Keep grain dust and rain out of a greased ball bearing, and let surplus grease escape when an operator over-pumps it.

Datum: the inner face of the steel washer that carries this part; heights run outwards.
- Washer: 0.4 thick, bore 38, flat to 44.8 across, then a rim that must stay bare.
- It rubs on a ground steel land, 34 mm across, up to height 2.9, at 500 rpm.
- On fitting, it passes over a ring end of 33.5 mm with countersunk holes, which mustn't cut it.
- A turning shield lies at height 2.6 and mustn't be touched. End play is 0.07 each way.
- The bearing's cage turns 0.7 mm below the datum.
- Surplus grease must leave below 1 bar. Range -15 to +70 °C.
- 100,000 a year.

NBR resists grease and suits this range. It is pressed and cured straight onto the washer, which saves a joint and leaves nothing to work loose. The steel is first coated with a bonding agent, since the rubber covers only one face and the bore's edge and has nothing to hook behind.

The free lip is 33.5 mm across. That passes the ring's end unstretched, and on the 34 mm land gives 0.25 mm of squeeze a side. The lip stands on a 0.8 mm web inside the washer's bore, so the web bends instead of the lip being crushed. It leans outwards from a 35.5 mm heel, and grease pressure from inside lifts it. I estimate 5 N of lip force and opening at 0.4 bar, both to be tested.

The lip ends at height 1.7, 0.9 mm under the shield before fitting. Its rubbing edge is a 0.3 mm flat. On the washer the rubber is 0.8 thick and stops at 43 mm, so that the mould can grip the bare steel outside it.

The part in OpenSCAD (millimetres):

```openscad
// Seal.

$fn = 180;

LAND_D = 34;
// the steel washer, and the rubber that lies on it
WASHER_ID = 38;
WASHER_T = 0.4;
RUBBER_D = 43;
RUBBER_T = 1.2;
RUBBER_EDGE = 0.4;
// the lip stands on a web that flexes
WEB_T = 0.8;
HEEL_D = 35.5;
LIP_H = 1.7;
LIP_FLAT = 0.3;
LIP_SQUEEZE = 0.25;  // the lip presses with 5 N, and lifts at 0.4 bar to let surplus grease out
LIP_R = LAND_D / 2 - LIP_SQUEEZE;
SEAL_SECTION = [
    [LIP_R, LIP_H],
    [LIP_R, LIP_H - LIP_FLAT],
    [HEEL_D / 2, 0],
    [RUBBER_D / 2, 0],
    [RUBBER_D / 2, RUBBER_T],
    [WASHER_ID / 2, RUBBER_T],
    [WASHER_ID / 2 - WASHER_T, WEB_T],
    [(HEEL_D + WEB_T) / 2, WEB_T],
    [LIP_R + WEB_T, LIP_H]
];
eps = 0.01;

function unit(v) = v / norm(v);

// Arc of radius r that rounds the corner p between its neighbours a and b
function fillet(a, p, b, r, steps = 16) =
    let (
        u = unit(a - p),
        v = unit(b - p),
        half = acos(u * v) / 2,
        centre = p + unit(u + v) * r / sin(half),
        from = p + u * r / tan(half) - centre,
        start = atan2(from.y, from.x),
        sweep = -sign(cross(u, v)) * (180 - 2 * half)
    )
    [for (i = [0:steps])
        let (t = start + sweep * i / steps)
        centre + r * [cos(t), sin(t)]];

module section() {
    n = len(SEAL_SECTION);
    polygon([
        for (i = [0:n - 1])
            let (p = SEAL_SECTION[i])
            each (p.y >= WEB_T && p.y <= RUBBER_T
                ? fillet(SEAL_SECTION[(i + n - 1) % n], p, SEAL_SECTION[(i + 1) % n], RUBBER_EDGE)
                : [p])
    ]);
}

// The flat of the washer, which lies in the underside of the rubber
module washer_seat() {
    translate([WASHER_ID / 2, -eps])
        square([(RUBBER_D - WASHER_ID) / 2 + eps, WASHER_T + eps]);
}

rotate_extrude()
    difference() {
        section();
        washer_seat();
    }
```
